This is the floor of a quadcopter frame: it closes the underside of the arm clamp and carries the nose with its camera cage, and 3,000 are needed a year. From the middle of the board stack, with y towards the tail, M3 screws pass through at the corners of 20 and 30.5 mm squares and at (±15.25, 30), standoffs 5 mm across stand at (±15.25, -53) and (±15.25, -27.5), and two upright camera plates, 2 mm thick and centred on x = ±11, bring tabs 6.5 long at y = -65 and 7 long at y = -43. In flight each arm root presses down with up to about 150 N near the middle, but this low-cost issue is only for bench fitting, and the same shape will be made later in flight-grade material.

Bench use and a low cost settle phenolic laminate, drilled and routed. It is not for flight; the outline stays the same for a stiffer sheet.

The nose reaches 81 mm ahead of the stack's middle. I therefore take 2.5 mm sheet, which is (2.5/2)³ = 1.95 times as stiff as 2 mm. Over the arms the plate widens to 49 mm, so that the roots are backed past their outer screws. The nose stays narrow, and ears of 3.2 mm radius carry the standoff screws.

All screw holes are 3.2 mm. The tab slots are 2.2 wide and 0.1 longer than the tabs. A routed slot has round corners that would foul a square tab, so each corner gets a relief of 1.8 mm, which a 1.5 mm cutter can enter. Two slots of 19 × 4 lie beside the clamp, and the tail ends in a shallow fork.

CAD program (build123d, mm):

```python
"""Bottom plate."""

from build123d import *

BOTTOM_T = 2.5
PLATE_T = 2
SMALL_R = 1
INSIDE_R = 1.5
CORNER_R = 2
LARGE_R = 3
M3_HOLE = 3.2
CROSS_STANDOFF = 20
POST_SPAN = 30.5
NOSE_POST, FRONT_POST, REAR_POST = ((POST_SPAN / 2, y) for y in (-53, -27.5, 30))
EAR_R = 3.2
STACK_LARGE, STACK_SMALL = 30.5, 20  # flight controller patterns 30.5 x 30.5 and 20 x 20, M3
WAIST_X, WAIST_Y = 16, 7.5
CLAMP_X, CLAMP_SHOULDER, CLAMP_HIP = 24.5, 11.5, 15.5
CLAMP_END = (18.5, 22.5)
BODY_X = 14.5
NOSE_TIP = -76.5
CHIN, RAIL_X = -81, 21.3
BELLY_SLOT_AT, BELLY_SLOT = 17.2, (19, 4)
FORK_AT, FORK_TIP = 29, (12.5, 41.5)
FORK_HEEL = (21, 36)
CAGE_X = CROSS_STANDOFF / 2
TAB_X = CAGE_X + PLATE_T / 2
TABS = [(-65, 6.5), (-43, 7)]  # centre, length
TAB_SLOT_W = 2.2
TAB_PLAY = 0.05
RELIEF_D = 1.8


def pair(*places):
    """Each place on both sides of the centre line."""
    return [(side * x, y) for x, y in places for side in (1, -1)]


def square(size, y=0):
    return pair((size / 2, y - size / 2), (size / 2, y + size / 2))


def crossing(a, b, c, d):
    """Where the line through a and b meets the line through c and d."""
    a, b, c, d = map(Vector, (a, b, c, d))
    return a + (b - a) * ((c - a).cross(d - c).Z / (b - a).cross(d - c).Z)


def rounded(corners):
    """A sketch within straight edges; each corner is (x, y, radius)."""
    with BuildSketch(mode=Mode.PRIVATE) as outline:
        Polygon(*[(x, y) for x, y, _ in corners], align=None)
        for x, y, radius in corners:
            if radius:
                fillet(outline.vertices().sort_by_distance((x, y))[0], radius)
    return outline.sketch


def mirrored(half):
    """The corners of one side, followed by those of the other."""
    return half + [(-x, y, r) for x, y, r in reversed(half) if x]


def sharp(sketch, near=None, within=0):
    """The corners of a sketch's outline that have no radius yet."""
    edges = sketch.face().outer_wire().order_edges()
    kinks = [b @ 0 for a, b in zip(edges, edges[1:] + edges[:1]) if (a % 1).get_angle(b % 0) > 1]
    return [sketch.vertices().sort_by_distance(p)[0] for p in kinks if near is None or (p - Vector(near)).length < within]


def lobe_corners(way):
    """The lobe of a clamp plate over one arm, from the waist outward."""
    return [(CLAMP_X, way * CLAMP_SHOULDER, CORNER_R), (CLAMP_X, way * CLAMP_HIP, CORNER_R), (CLAMP_END[0], way * CLAMP_END[1], LARGE_R)]


def tab_slots():
    """Slots for the camera plates' tabs, with a relief at each corner."""
    with BuildSketch(mode=Mode.PRIVATE) as slots:
        for y, length in TABS:
            reliefs_apart = length + 2 * TAB_PLAY - RELIEF_D
            with Locations(*pair((TAB_X, y))):
                Rectangle(PLATE_T, length + 2 * TAB_PLAY)
                Rectangle(TAB_SLOT_W, reliefs_apart)
                with GridLocations(PLATE_T, reliefs_apart, 2, 2):
                    Circle(RELIEF_D / 2)
    return slots.sketch


def at_x(line, x):
    return crossing(*line, (x, 0), (x, 1))


shoulder = at_x(((WAIST_X, WAIST_Y), (CLAMP_X, CLAMP_SHOULDER)), RAIL_X).Y
with BuildPart() as plate:
    with BuildSketch() as plan:
        add(rounded(mirrored(
            [(CAGE_X + INSIDE_R, CHIN, CORNER_R), (BODY_X, NOSE_TIP, LARGE_R), (BODY_X, FRONT_POST[1], 0)] + lobe_corners(-1)[:2][::-1]
            + [(RAIL_X, -shoulder, SMALL_R), (RAIL_X, shoulder, SMALL_R)] + lobe_corners(1)
            + [(*FORK_HEEL, LARGE_R), (*FORK_TIP, CORNER_R), (0, FORK_AT, LARGE_R)])))
        with Locations(*pair(NOSE_POST, FRONT_POST)):
            Circle(EAR_R)
        fillet(sharp(plan), INSIDE_R)
        add(tab_slots(), mode=Mode.SUBTRACT)
        with Locations(*pair((BELLY_SLOT_AT, 0))):
            SlotOverall(*BELLY_SLOT, rotation=90, mode=Mode.SUBTRACT)
    extrude(amount=BOTTOM_T)
    with Locations(*square(STACK_SMALL), *square(STACK_LARGE), *pair(NOSE_POST, FRONT_POST, REAR_POST)):
        Hole(M3_HOLE / 2)

result = plate.part
```
